A palletizing robot stands on a welded pedestal with four legs. I need the stiffener that ties each leg to its floor plate.

Datum: the foot of the leg's outer face, on top of the floor plate.
- The leg is 80 mm square tube with a 5 mm wall and 8 mm corner radii. The stiffener's mid-plane stands 25 mm off the leg's centre line.
- The floor plate is 15 mm thick and runs 268 mm out from the datum. The leg is welded to it before the stiffener goes on.
- The nearest floor bolt is 223 mm out and 123 mm to one side of the stiffener. A spare bolt hole is as far out, 117 mm to the other side.

When the robot stops hard, 30 kN m of overturning across the corners lifts one leg with up to 23 kN, while the bolt holds the plate down. The hall is dry and dusty. We need 800 a year.

The floor plate alone would have to carry 23 kN × 223 mm = 5.1 kN m at the leg. Over a 300 mm strip of 15 mm plate that is about 460 MPa, too much for plain steel. An upright triangle gives it depth.

It is 12 mm S235, cut by laser: a flat outline needs no other tool, and the steel welds well to tube and plate. It reaches 255 mm out, past the bolt, and leaves 13 mm of floor plate for the weld to run round its end. It is 195 mm high at the leg.

The weakest section is about 180 mm out, where it is 65 mm high: 23,000 × 43 / (12 × 65² / 6) = 117 MPa, without any help from the floor plate. With its 12 mm it ends 1 mm inside the flat of the tube. Both tips are cut off 8 mm wide, because a sharp tip would burn away in welding.

The inner corner is cut off too, 15 × 15 mm. The leg's own weld to the floor plate lies there, about 5 mm high, and with a square corner the stiffener would not seat. That leaves 180 mm of height at the leg: 23,000 × 223 / (12 × 180² / 6) = 79 MPa, still less than at the weakest section.

The stiffener does not help the plate sideways. From the bolt across to the stiffener it still carries 23 kN × 123 mm = 2.8 kN m, about 250 MPa over the same 300 mm strip, and S235 yields at 235. A second bolt must go into the spare hole on the other side: the two then share the pull, and the plate sees about 125 MPa.

The model, in CadQuery:

```python
"""Corner gusset, lying flat: from the datum, x runs out along the floor plate and y up the leg; z is the thickness."""

import cadquery as cq

GUSSET_T, GUSSET_TOE, GUSSET_SNIP = 12, 8, 15  # the snip clears the leg's weld to the floor plate
CORNER_GUSSET = (255, 195)


def gusset(reach, height):
    return (
        cq.Workplane("XY")
        .polyline([(GUSSET_SNIP, 0), (reach, 0), (reach, GUSSET_TOE), (GUSSET_TOE, height), (0, height), (0, GUSSET_SNIP)])
        .close()
        .extrude(GUSSET_T)
    )


result = gusset(*CORNER_GUSSET)
```
